This cover closes the left side of a quadcopter's electronics bay, 28 mm high, against grass and knocks, and folds rather than breaks in a crash. With the origin on the deck at the frame's centre (x outward, y to the tail, z up, mm), its front end lies on a metal face at x 15.7 with an M2 screw at y -34.5, z 4, and its rear end holds to a 5 mm round column at (14.5, 28). The metal steps out to x 17 from y -30.6 to its end at y -25.3, and on the deck 5.6 mm nuts stand at (25, -20.5) and (25, 20.5), 2 mm high with their screws' tips. Boards 38 wide fill the bay up to z 20, a USB plug with a 12.35 × 6.5 grip goes in at y 0, z 14, and three wires for each motor leave at deck level near y -18 and y 18. The yearly need is 1,500.

The cover must flex and come back, so it is TPU with a wall of 1.5 mm, or 1.9 mm at one bend near each end, both measured along x. Square to its faces the wall is thinner on the steep slopes near the ends, about 1 mm at the least, which TPU still fills. The injection mould opens across the wall, which forms every window without a slide; only the sleeve's bore needs one.

One screw is enough. At the rear a full-height sleeve with a 4.8 mm bore grips the 5 mm column, and a 0.4 mm lead-in starts it. At the front the wall lies flat on the metal, and its upper corner is cut away above the screw.

Between the ends the wall bulges. Beside the boards its inner face is 21 mm out at the foot and 23.2 mm at the belly, clear of boards that reach 19 mm, and it leans in again toward the top. The USB window is 15 × 12 mm, which leaves over 1 mm round the plug's grip. Two notches 6.5 mm high let the motor wires out at the foot, and four slanted slots let air through.

The part in CadQuery (millimetres):

```python
"""Left panel. It stands on z = 0, the deck, and bulges round the boards."""

import cadquery as cq

ARM_T = 5
MID_T = 2.5
SKID_H = 7
STANDOFF_L = 28  # height of the column and the bay
Z_ARM = SKID_H
Z_MID = Z_ARM + ARM_T
Z_DECK = Z_MID + MID_T
M2_MOULDED = 2.4
CAGE_X = 14.5  # x of the column, and of the middle of the metal piece at the front
INNER_SCREW = (CAGE_X, 28)
WAIST = 22.5
CHEEK_T = 5
CHEEK_IN = CAGE_X - CHEEK_T / 2
RECESS_DEPTH = 1.3
PANEL_SCREW = (-34.5, 18.5)
STANDOFF_D = 5
SLEEVE_D, SLEEVE_BORE, SLEEVE_LEAD = 7.2, STANDOFF_D - 0.2, 0.4  # of the TPU pieces that are pushed over it and grip it
PANEL_T, BEND_T = 1.5, 1.9
PANEL_FACE = CHEEK_IN + CHEEK_T - RECESS_DEPTH + PANEL_T
PANEL_NOSE = 1  # chamfer on its front edge
PANEL_ROWS = [(-44, *[PANEL_FACE] * 3, PANEL_T), (-31.8, *[PANEL_FACE] * 3, PANEL_T), (-28.5, 21.3, 21.3, 21.3, BEND_T),
              (-20, WAIST, 24.7, 20, PANEL_T), (20, WAIST, 24.7, 20, PANEL_T), (INNER_SCREW[1] - SLEEVE_D / 2, 20, 20, 20, BEND_T),
              (INNER_SCREW[1], *[CAGE_X + SLEEVE_D / 2 + 0.1] * 3, PANEL_T)]
PANEL_H, PANEL_BELLY, PANEL_RIM = STANDOFF_L, (3.5, 18), 1.4
PANEL_LEVELS = (0, *PANEL_BELLY, PANEL_H - PANEL_RIM, PANEL_H)
PANEL_BROW = [(-45, 8), (-33, PANEL_H + 1), (-45, PANEL_H + 1)]  # (y, z): cut away over its screw
WIRE_NOTCH = [(9.5, -1), (26.5, -1), (25.5, 3), (22.5, 6.5), (15, 6.5), (10.5, 2)]  # (y, z): motor wires
USB_WINDOW = (0, 14, 15, 12)  # y, z, length, height: level with the flight controller, for a USB-C plug's 12.35 x 6.5 grip
VENT_YS, VENT = (-15.5, -12, 12, 15.5), (22, 5.5, 1.6)  # z, length, width


def sleeve_bore(length):
    """The room for a standoff, from its lead-in on z = 0 upward."""
    r = SLEEVE_BORE / 2
    return (
        cq.Workplane("XZ")
        .polyline([(0, 0), (r + SLEEVE_LEAD, 0), (r, SLEEVE_LEAD), (r, length), (0, length)])
        .close()
        .revolve(360, (0, 0, 0), (0, 1, 0))
    )


sections = []
for y, foot, belly, top, wall in PANEL_ROWS:
    face = [(x, y, z) for x, z in zip((foot, belly, belly, top, top), PANEL_LEVELS)]
    sections.append(cq.Wire.makePolygon(face + [(x - wall, y, z) for x, y, z in reversed(face)], close=True))
web = [(x - wall / 2, y) for y, x, _, _, wall in PANEL_ROWS[-2:]] + [(CAGE_X, y) for y, *_ in PANEL_ROWS[:-3:-1]]  # from the wall to the sleeve

nose = cq.Workplane("XY").center(PANEL_FACE, PANEL_ROWS[0][0]).polygon(4, 2 * PANEL_NOSE).extrude(PANEL_H)
brow = cq.Workplane("YZ").polyline(PANEL_BROW).close().extrude(2 * WAIST)
notch = cq.Workplane("YZ").polyline(WIRE_NOTCH).close().extrude(2 * WAIST)
window = (
    cq.Workplane("YZ")
    .center(*USB_WINDOW[:2])
    .rect(*USB_WINDOW[2:])
    .extrude(2 * WAIST)
    .edges("|X")
    .fillet(2)
)
vents = cq.Workplane("YZ").pushPoints([(y, VENT[0]) for y in VENT_YS]).slot2D(*VENT[1:], 60).extrude(2 * WAIST)
screw = (
    cq.Workplane("YZ")
    .center(PANEL_SCREW[0], PANEL_SCREW[1] - Z_DECK)
    .circle(M2_MOULDED / 2)
    .extrude(2 * WAIST)
)
sleeve = cq.Workplane("XY").center(*INNER_SCREW).circle(SLEEVE_D / 2).extrude(PANEL_H)

panel = (
    cq.Workplane(obj=cq.Solid.makeLoft(sections, True))
    .union(cq.Workplane("XY").polyline(web).close().extrude(PANEL_H))
    .cut(nose)
    .cut(brow)
    .cut(notch)
    .cut(notch.mirror("XZ"))
    .cut(window)
    .cut(vents)
    .cut(screw)
    .union(sleeve)
    .cut(sleeve_bore(PANEL_H).translate((*INNER_SCREW, 0)))
)

result = panel
```
